One shaft opens and shuts two butterfly flaps in a drone's granule spreader, turning through 90 degrees. From the midpoint between the two inlets, their 40 mm bores are centred at ±70 mm. The shaft runs in 6.3 mm holes through the inlets' walls, which reach out to ±92.5 mm, and must be pushed in from one end. Each flap is a disc 38.8 mm across and 1 mm thick, held at its centre by one M3 screw. A gear with a 6 mm bore drives the shaft; its M4 set screw bears at -32 mm. The servo can stall at 1.8 N m, and one jammed flap may take it all. Fertiliser dust and water pass over the shaft constantly. Fifty a year.

Since it enters through its own bearings, the shaft can be nowhere thicker than 6 mm, and everything else is screwed on afterwards. I saw 196 mm from bright 6 mm bar in stainless 303, which machines well. But the sulphur that makes it do so also lets chloride pit it, passivated or not, and many fertilisers contain potassium chloride. Before any shafts are made, the bar must be changed to stainless 316, which is about as strong and resists chloride much better. The bar's own surface serves as the journals.

Three flats are milled on the same side, 1.5 mm above the axis. Two of them seat the flaps and the third takes the gear's set screw, so flaps and gear are lined up without adjustment. The flap flats are 39.5 mm long. They end just inside the 40 mm bores, and the shaft is still round where it runs in the walls. An M3 thread goes through the middle of each.

The flats leave 4.5 mm of thickness. Even if only a 4.5 mm circle carried the full 1.8 N m, the shear stress would be about 100 MPa, below the 140 or so at which this steel yields in shear. The M3 holes leave less metal, but a jammed flap bears along its whole flat, so only about half the torque reaches its hole.

The model, in CadQuery:

```python
"""Gate shaft."""

import cadquery as cq

INLET_X = 70
GATE_D = 6
GATE_L = 196
GATE_FLAT = 1.5
GATE_FLAT_L = 39.5
GEAR_X = -42
GEAR_SET = 10

GATE_FLATS = [(-INLET_X, GATE_FLAT_L), (INLET_X, GATE_FLAT_L), (GEAR_X + GEAR_SET, 8)]

shaft = cq.Workplane("YZ", origin=(-GATE_L / 2, 0, 0)).circle(GATE_D / 2).extrude(GATE_L)

for x, length in GATE_FLATS:
    shaft = shaft.cut(
        cq.Workplane("XY", origin=(x, 0, GATE_FLAT))
        .box(length, 2 * GATE_D, GATE_D, centered=(True, True, False))
    )

holes = (
    cq.Workplane("XY", origin=(0, 0, -GATE_D))
    .pushPoints([(-INLET_X, 0), (INLET_X, 0)])
    .circle(3 / 2)
    .extrude(2 * GATE_D)
)

result = shaft.cut(holes)
```
